A spring-driven crank must swing freely past its dead centre and only then throw the contacts of a switch, however slowly the handle is moved; this part makes that delay and passes on the blow. On the shaft's axis, the crank's 12 mm hardened pin moves at 40 mm radius through 70° each side of dead centre, while the contacts' coupling turns only 22° each side and is driven by two M8 bolts at 44 mm radius, square to the dead-centre line at mid-travel. Measured out from the fixed steel plate beside it, the bolts' sleeves, which this part is clamped against, end at 1 mm, the pin's end is at 2 mm and the crank's face at 9.5 mm. From 4 mm out, the flange of the crank spring's seat stands in the way: at 9 mm out it comes to 57.6 mm from the axis. Fixed posts begin 67 mm from the axis, and a 13.94 mm journal that turns independently passes through the middle; the torque reaches 48 N m, the surroundings are dry SF6, and 200 are made a year.

The crank turns 140° and the contacts 44°, so the pin needs 140 - 44 = 96° of free travel. I give it a curved slot of that length at 40 mm radius. The pin then meets the slot's end 26° past dead centre, when the spring alone is driving and the worker can no longer slow the contacts.

The disc is C45, 8 mm thick and laser-cut. It fills most of the 9.5 mm gap, leaving 1 mm to the plate and 0.5 mm to the crank. The pin overlaps it by 7 mm, so 48 N m at 40 mm, or 1.2 kN, presses with 1,200 / (12 × 7) = 14 MPa. The blow adds to that, hence a medium-carbon steel.

An outside diameter of 112 mm leaves 9.8 mm of rim beyond the 12.4 mm wide slot and stays 11 mm clear of the posts, but only 57.6 - 56 = 1.6 mm clear of the spring seat's flange, so the disc can't grow. The two M8 holes are tapped in the disc itself, as there is no room for nuts. The reamed 14 mm centre runs on the journal.

The model, in build123d:

```python
"""Output disc. The origin is on the shaft's axis in the face toward the crank, 9 mm out from the fixed plate; x runs toward the plate, and -y lies on the dead-centre line at mid-travel."""

from build123d import *

PLAY = 0.2
JOURNAL_D = 14
ROCKER_SWING = 44
SNAP_R = 40
SNAP_HALF = 70
DISC_R = 56
DISC_T = 8
SNAP_PIN = 12
COUPLING_R = 44
CUT = Mode.SUBTRACT
ACROSS = {"x": (Plane.YZ, 1), "y": (Plane.XZ, -1), "z": (Plane.XY, 1)}


def slab(sketch, axis, span, mode=Mode.ADD):
    """A sketch extruded along an axis over a span. It is drawn in (y, z), (x, z) or (x, y)."""
    plane, sign = ACROSS[axis]
    extrude(plane.offset(sign * min(span)) * sketch, abs(span[1] - span[0]), dir=plane.z_dir * sign, mode=mode)


def boss(d, axis, span, centres=((0, 0),), mode=Mode.ADD):
    with BuildSketch() as circles:
        with Locations(*centres):
            Circle(d / 2)
    slab(circles.sketch, axis, span, mode)


def drill(d, axis, span, centres=((0, 0),)):
    boss(d, axis, span, centres, CUT)


def arc_slot(r, middle, width, swing):
    """Lets a pin of that width swing through the angle."""
    with BuildSketch() as slot:
        with BuildLine(mode=Mode.PRIVATE):
            arc = CenterArc((0, 0), r, middle - swing / 2, swing)
        SlotArc(arc, width)
    return slot.sketch


COUPLING_BOLTS = [(0, -COUPLING_R), (0, COUPLING_R)]


def slotted_disc(free):
    """The crank pin runs free through the slot, so that the spring alone throws the contacts."""
    with BuildPart() as disc:
        boss(2 * DISC_R, "x", (0, DISC_T))
        slab(arc_slot(SNAP_R, 180, SNAP_PIN + 2 * PLAY, free), "x", (0, DISC_T), CUT)
    return disc.part


with BuildPart() as disc:
    add(slotted_disc(2 * SNAP_HALF - ROCKER_SWING))
    drill(JOURNAL_D, "x", (0, DISC_T))
    drill(8, "x", (0, DISC_T), COUPLING_BOLTS)

result = disc.part
```
